When a big fish pulls, a small pawl catches a ratchet and holds a reel's drive. Your part is the pawl's pivot, fixed to the aluminium side plate.

Take the plate's floor as zero. The pawl is 2 mm thick with a 4.1 mm eye, and its middle stands 1.5 mm above the floor. A folded spring leaf, 2.7 mm high overall, wraps the pawl and shares the pivot. Both must swing freely and must not come off. A rotating brake plate passes 4.4 mm above the floor. Below the floor there is 8 mm of solid 6061.

The pawl pushes sideways with up to 399 N. The pivot must come out for service, but never by itself. It lives in grease with some salt water. Quantity: 3,000 a year.

399 N sideways is too much for a small thread, so this is a shoulder screw. The 3.98 mm shoulder carries the pawl and sinks 2 mm into a bore in the plate, which takes the side load. With the pawl's middle 1.5 mm above the floor, bending is 399 × 1.5 / 6.2 = 97 MPa, which 316 stainless bears; it also stands the salt.

Below the shoulder come a 1.8 mm relief and an M2.5 thread, which hold the shoulder on its seat against tilting. Without their help the bore's mouth would see about 430 MPa, too much for 6061: to be tested. Thread lock keeps it there.

The 7 mm head sits 3 mm above the floor and leaves the 2.7 mm leaf 0.3 mm of play. The head is just 1 mm thick, which leaves 0.4 mm to the brake plate. So thin a head takes a slot, 0.6 mm deep. The screw is turned from bar, threaded, slotted and passivated.

The part in OpenSCAD (millimetres):

```openscad
// Pawl screw, thread lock.
//
// z = 0 is the plate's floor, and z runs down into the plate: the head lies at negative z.

$fn = 96;
eps = 0.01;

PAWL_T = 2;
LEAF_T = 0.3;
LEAF_GAP = PAWL_T + 0.1;
PAWL_ROOM = LEAF_GAP + 2 * LEAF_T + 0.3;  // the sprung leaves rub on the ratchet alone
PIVOT_SUNK = 2;
PIVOT_RELIEF = 1.1;
PIVOT_THREAD = 3.6;
PIVOT_HEAD_T = 1;
PIVOT_SLOT = [0.8, 0.6];  // width, depth
// [diameter, z]
PAWL_SCREW = [
    [0, -PAWL_ROOM - PIVOT_HEAD_T],
    [7, -PAWL_ROOM - PIVOT_HEAD_T],
    [7, -PAWL_ROOM],
    [3.98, -PAWL_ROOM],
    [3.98, PIVOT_SUNK],
    [1.8, PIVOT_SUNK],
    [1.8, PIVOT_SUNK + PIVOT_RELIEF],
    [2.5, PIVOT_SUNK + PIVOT_RELIEF],
    [2.5, PIVOT_SUNK + PIVOT_THREAD - 0.3],
    [1.9, PIVOT_SUNK + PIVOT_THREAD],
    [0, PIVOT_SUNK + PIVOT_THREAD]
];  // M2.5; its shoulder bears the load

module screw() {
    rotate_extrude()
        polygon([for (p = PAWL_SCREW) [p[0] / 2, p[1]]]);
}

module slot() {
    translate([0, 0, PAWL_SCREW[0][1] - eps])
        linear_extrude(PIVOT_SLOT[1] + eps)
            square([10, PIVOT_SLOT[0]], center = true);
}

difference() {
    screw();
    slot();
}
```
